Housing for a slit valve's air drive. Datum: its front face on the cylinder's axis; y rearward, z through the thickness.

- Flange in front caps the cylinder; M5 x 60 screws with 1 mm washers at x ±52 and ±80, z ±19.5, go 9 mm into it. Other screw heads, 13 mm, pass at x ±111.
- Piston: 40 mm bore, 7 bar, up to y 92; then a gland, flange 28 x 4, spigot 22.
- Shafts at x ±66: tubes 35.8 mm and their flanges to y 47, then two bushes each, 14 x 20, ending at y 96.
- Gears, 30 mm over the teeth, travel from y 128 to 164 at x ±66; fixed racks back on x ±92. A double rack needs x ±54 to y 209, its shaft end y 211. Its legs, x ±43 to ±54 and 12 mm thick, run forward to y 83.5 in the piston's 72 mm stroke.
- Guide bar, 8 mm, x 34, y 86 to 212.
- Air enters on the left at y 72 and 94.
- Also carried: M5 screws through the side walls into the fixed racks at y 132.5 and 159.5, M10 adjusters behind these racks at x ±86, a switch plate at z 14, a plug with M16 thread in the rear wall at z 13, an air adapter on the left and a cover on each face. Bellows in the tubes breathe out through the sides.

Room: 32 mm each side of the axis. Hand-lifted. 400 a year.

I mill it from 6061-T6 plate, which keeps it light and holds every bore in one block. It is 206 mm wide, 1.5 mm clear of the passing screw heads. At 50 mm thick, 5 mm of wall is left over the bore; 7 bar makes 0.7 x 20 / 5 = 2.8 MPa there.

The gear room is a window right through, so gears and racks can be reached from both faces, and its 11 mm side walls hold the fixed racks. Pockets beside the cylinder bring the M5 heads to y 50, and 6.6 mm holes through the rear wall let a long key reach them.

Tubes, bushes, gland, piston and guide bar enter from the front. The bushes press up to a shoulder at y 96, and piston and gland seals pass 30 degree lead-ins. One drilling feeds the cylinder's rear; two that meet feed its front through the flange.

The outside and the bore are hard anodised, as bare 6061 would wear under the piston seal; the bore is then honed to size within the coat.

The model, in CadQuery:

```python
"""Actuator body. Here y = 0 lies 18 mm ahead of its front face, on the far side of the bonnet, which is the flange in front: take 18 off for the brief's y."""

import math
import cadquery as cq

SLOT_H, SEAT_LAND = 32, 2  # the valve body's slot, a special size below the 50 of SEMI E21.1, and the metal between it and each seat
STROKE = SLOT_H + 2 * SEAT_LAND  # gate travel
PISTON_STROKE = 2 * STROKE
SHAFT_X = 66
EDGE, BURR = 0.5, 0.3  # edge breaks, and those of holes
LEAD = 1.5  # length of the 30 degree lead-ins that O-rings pass
LEAD_R = LEAD * math.tan(math.radians(30))
CLEAR = {3: 3.4, 4: 4.5, 5: 5.5, 6: 6.6}  # clearance holes
TAPPED = {3: (8, 10), 4: (8, 10.5), 5: (10.5, 13), 8: (14, 16)}  # blind holes: depth of thread, depth drilled
PITCH = {2: 0.4, 3: 0.5, 4: 0.7, 5: 0.8, 8: 1.25, 9.73: 0.907, 10: 1.5, 16: 1.5}
SIDES = (1, -1)
BONNET_T = 18
SHAFTS = [(s * SHAFT_X, 0) for s in SIDES]
TIE_X = 14
TIE_Z = 19.5
TIES = [(x + s * TIE_X, t * TIE_Z) for x, _ in SHAFTS for s in SIDES for t in SIDES]
GATE_GAP = 1
HEAD_L = 25
SHAFT_D = 12
EYE_AT = 161
LIP_T = 1  # weld lips
BELLOWS_L = 29
BELLOWS_Y = HEAD_L + LIP_T - GATE_GAP
FLANGE_T = 8
NECK_L = 2
FLANGE_L = LIP_T + NECK_L + FLANGE_T
FLOOR_Y = BELLOWS_Y + BELLOWS_L + FLANGE_L
TUBE_ROOM = 36
BORE = 40
PISTON_T = 20
GLAND_Y = BONNET_T + PISTON_T + PISTON_STROKE
GLAND_D = 22
GLAND_FLANGE_T = 4
HEAD_WALL = 12
BORE_END = GLAND_Y + GLAND_FLANGE_T
BAR_X = 34
BAR_SEAT = 8.1
BAR_WAY = 10
BAR_WAY_Y = 100
MODULE = 1.5
TEETH = 18
GEAR_R = MODULE * TEETH / 2
SHAFT_BUSH = (SHAFT_D, 14, 20)
STRAP_PITCH = 22
EYE_Y = EYE_AT - GATE_GAP
GEAR_Y = EYE_Y + STRAP_PITCH
RACK_BACK = 12.5
RACK_SCREWS = 27
FIXED_Y = GEAR_Y - STROKE / 2
ADJUSTER_X = 86
ADJUSTER_D = 10
BODY_T = 50
BODY_X, SHOULDER_Y, TAIL_X, BODY_END, BODY_R = 103, 212, 70, 248, 3
WINDOW_X = SHAFT_X + GEAR_R + RACK_BACK
WINDOW_Y, GEAR_ROOM_Y, RACK_ROOM_X, RACK_ROOM_Y, NICHE_X, NICHE_Y, CYLINDER_X = 116, 200, 57, 230, 22, 244, 25
POCKET_Y, WEB_Z, CORNER_R = 68, 14, 6.5
CHANNEL_X, CHANNEL_W, CHANNEL_Y, CHANNEL_Z = 48.5, 15, 94, -7  # for the drive rack's legs
ENTRY_D, ENTRY_Y, BUSH_STOP, SHAFT_HOLE = 18, 72, 114, 12.5  # both bushes are pressed in from the front, up to a shoulder
BUSH_PILOT = 13.8  # as drilled; the reamer stops short of the shoulder
DRIVER_D = 6.6  # a long hexagon bit reaches each actuator screw through the rear wall
AIR_D, AIR_Z, AIR_X, OPEN_Y, CLOSE_Y = 3, -10, -24, 90, BORE_END - 2  # air drillings
AIR_DEPTHS = BODY_X - BORE / 4, BODY_X + AIR_X + 2, OPEN_Y - BONNET_T + 2  # closing; opening, across and along
LEAK_Y = (FLOOR_Y + ENTRY_Y) / 2  # the bellows breathe and are leak tested here
SINK_D, SINK_WALL = 14, 5  # counterbores of the rack screws
RACK_SCREW_Y = [FIXED_Y + s * RACK_SCREWS / 2 for s in SIDES]
SPARE_Y, SPARE_Z = 120, 14.5  # two empty M3
COVER_SCREWS = [(s * x, y) for x, y in ((96, 56), (63, 236)) for s in SIDES]
ADAPTER_Y, ADAPTER_Z = (OPEN_Y + CLOSE_Y) / 2, -6.5  # clear of the key for the bonnet screws
ADAPTER_SCREWS = [(s * 22.5, t * 5.5) for s in SIDES for t in SIDES]
PLATE_SCREWS = [(-33, 101), (-33, 109), (-33, 235), (-45, 235)]
PLUG_Z = 13
NOTCH_W = 16.2


def rod(d, y0, y1, places):
    """Cylinders along y at the places (x, z)."""
    return cq.Workplane("XZ", origin=(0, y0, 0)).pushPoints(places).circle(d / 2).extrude(y0 - y1)


def turned(corners):
    """A solid of revolution about z, from the corners (diameter, z) of its profile."""
    profile = cq.Workplane("XZ").polyline([(d / 2, z) for d, z in corners]).close()
    return profile.revolve(360, (0, 0, 0), (0, 1, 0)).val()


def drilled(d, depth):
    """A blind hole down from the origin, ending in the drill's point."""
    return turned([(0, 0), (d, 0), (d, -depth), (0, -depth - d / 2 * math.tan(math.radians(20)))])


def deburred(d):
    return turned([(0, 0), (d + 2 * BURR, 0), (d - 2 * BURR, -2 * BURR), (0, -2 * BURR)])


def tapped(d):
    thread, depth = TAPPED[d]
    pilot = round(d - PITCH[d], 1)
    point = depth + pilot / 2 * math.tan(math.radians(20))
    return turned([(0, 0), (d, 0), (d, -thread), (pilot, -thread), (pilot, -depth), (0, -point)])


def at(places, tool):
    """Copies of a tool at the given locations."""
    return cq.Compound.makeCompound([tool.moved(place) for place in places])


def symmetric(half, height):
    """A prism that is symmetric about x = 0, from the corners (x, y, radius) of its right half in rising order."""
    corners = half + [(-x, y, r) for x, y, r in reversed(half)]
    prism = cq.Workplane("XY", origin=(0, 0, -height / 2)).polyline([c[:2] for c in corners]).close().extrude(height)
    for x, y, r in corners:
        if r:
            prism = prism.edges(cq.selectors.NearestToPointSelector((x, y, 0))).fillet(r)
    return prism


def body_block():
    return symmetric([(BODY_X, BONNET_T, 0), (BODY_X, SHOULDER_Y, BODY_R),
                      (TAIL_X, SHOULDER_Y, CORNER_R), (TAIL_X, BODY_END, BODY_R)], BODY_T)


def window():
    """The room of the gear train, right through the body."""
    return symmetric([(CYLINDER_X, BORE_END + HEAD_WALL, BODY_R), (CYLINDER_X, WINDOW_Y, CORNER_R), (WINDOW_X, WINDOW_Y, CORNER_R),
                      (WINDOW_X, GEAR_ROOM_Y, CORNER_R), (RACK_ROOM_X, GEAR_ROOM_Y, BODY_R), (RACK_ROOM_X, RACK_ROOM_Y, CORNER_R),
                      (NICHE_X, RACK_ROOM_Y, BODY_R), (NICHE_X, NICHE_Y, CORNER_R)], 2 * BODY_T)


def bays(x0, x1, y0, y1, floor, way=1, sides=SIDES):
    """Pockets that open into the window."""
    return (
        cq.Workplane("XY", origin=(0, 0, floor))
        .pushPoints([(s * (x0 + x1) / 2, (y0 + y1) / 2) for s in sides])
        .rect(x1 - x0, y1 - y0)
        .extrude(way * BODY_T)
        .edges("|Z")
        .fillet(CORNER_R)
    )


def screw_bays(way):
    return bays(CYLINDER_X, WINDOW_X, POCKET_Y, WINDOW_Y + 2 * CORNER_R, way * WEB_Z, way)


def leg_bays():
    return bays(CHANNEL_X - CHANNEL_W / 2, CHANNEL_X + CHANNEL_W / 2, CHANNEL_Y, WINDOW_Y + 2 * CORNER_R, CHANNEL_Z)


def ledge_bay():
    return bays(0, RACK_ROOM_X, RACK_ROOM_Y - 2 * CORNER_R, NICHE_Y, WEB_Z, sides=[-1])


def side(s, y, z=0):
    """A place on the body's right (1) or left (-1) side, z outward."""
    return cq.Location(cq.Plane((s * BODY_X, y, z), (0, 1, 0), (s, 0, 0)))


def rearward(x, y, z=0):
    return cq.Location(cq.Plane((x, y, z), (1, 0, 0), (0, 1, 0)))


def forward(x, y, z=0):
    return cq.Location(cq.Plane((x, y, z), (1, 0, 0), (0, -1, 0)))


def cover_side(s, x, y):
    """A place on the body's upper (1) or lower (-1) face, z outward."""
    return cq.Location(cq.Plane((x, y, s * BODY_T / 2), (1, 0, 0), (0, 0, s)))


body = body_block().faces("|Z").edges().chamfer(EDGE)
body = body.cut(window())
for pockets in (screw_bays(1), screw_bays(-1), leg_bays(), ledge_bay()):
    body = body.cut(pockets)

# cylinder and gland seat
cylinder = turned([
    (0, BONNET_T), (BORE + 2 * LEAD_R, BONNET_T), (BORE, BONNET_T + LEAD), (BORE, BORE_END),
    (GLAND_D + 2 * LEAD_R, BORE_END), (GLAND_D, BORE_END + LEAD), (GLAND_D, BORE_END + HEAD_WALL), (0, BORE_END + HEAD_WALL),
])
body = body.cut(at([rearward(0, 0)], cylinder))

notch = (
    cq.Workplane("XZ", origin=(0, BODY_END, BODY_T / 2))
    .slot2D(2 * (BODY_T / 2 - PLUG_Z) + NOTCH_W, NOTCH_W, 90)
    .extrude(BODY_END - NICHE_Y)
)
body = body.cut(notch)

shaft_way = turned([
    (0, BONNET_T), (TUBE_ROOM, BONNET_T), (TUBE_ROOM, FLOOR_Y), (ENTRY_D, FLOOR_Y), (ENTRY_D, ENTRY_Y),
    (SHAFT_BUSH[1] + 2 * LEAD_R, ENTRY_Y), (SHAFT_BUSH[1], ENTRY_Y + LEAD), (SHAFT_BUSH[1], BUSH_STOP - EDGE),
    (BUSH_PILOT, BUSH_STOP - EDGE), (BUSH_PILOT, BUSH_STOP), (SHAFT_HOLE, BUSH_STOP), (SHAFT_HOLE, WINDOW_Y), (0, WINDOW_Y),
])
body = body.cut(at([rearward(x, 0) for x, _ in SHAFTS], shaft_way))

body = body.cut(rod(CLEAR[5], BONNET_T, POCKET_Y, TIES))
body = body.cut(rod(DRIVER_D, GEAR_Y, BODY_END, TIES))

body = body.cut(rod(BAR_SEAT, BONNET_T, WINDOW_Y + CORNER_R, [(BAR_X, 0)]))
body = body.cut(rod(CLEAR[5], RACK_ROOM_Y, BODY_END, [(BAR_X, 0)]))
body = body.cut(rod(SINK_D, RACK_ROOM_Y + SINK_WALL, BODY_END, [(BAR_X, 0)]))
body = body.cut(at([forward(BAR_X, BONNET_T)], drilled(BAR_WAY, BAR_WAY_Y - BONNET_T)))

body = body.cut(rod(ADJUSTER_D, GEAR_ROOM_Y - CORNER_R, SHOULDER_Y, [(s * ADJUSTER_X, 0) for s in SIDES]))

# oversize, so that the racks can be shifted
rack_places = [side(s, y) for s in SIDES for y in RACK_SCREW_Y]
wall = BODY_X - WINDOW_X
rack_hole = turned([(0, 0), (SINK_D, 0), (SINK_D, SINK_WALL - wall), (CLEAR[6], SINK_WALL - wall), (CLEAR[6], -wall), (0, -wall)])
body = body.cut(at(rack_places, rack_hole)).cut(at(rack_places, deburred(SINK_D)))

body = body.cut(at([side(s, LEAK_Y) for s in SIDES], drilled(AIR_D, BODY_X - SHAFT_X)))
for mouth, depth in zip((side(-1, CLOSE_Y, AIR_Z), side(-1, OPEN_Y, AIR_Z), forward(AIR_X, BONNET_T, AIR_Z)), AIR_DEPTHS):
    body = body.cut(at([mouth], drilled(AIR_D, depth)))

side_screws = [side(1, SPARE_Y, s * SPARE_Z) for s in SIDES] + [side(-1, ADAPTER_Y + y, ADAPTER_Z + z) for y, z in ADAPTER_SCREWS]
body = body.cut(at(side_screws, tapped(3))).cut(at(side_screws, deburred(3)))
body = body.cut(at([cq.Location((x, y, WEB_Z)) for x, y in PLATE_SCREWS], tapped(3)))
body = body.cut(at([cover_side(s, x, y) for s in SIDES for x, y in COVER_SCREWS], tapped(4)))

result = body
```
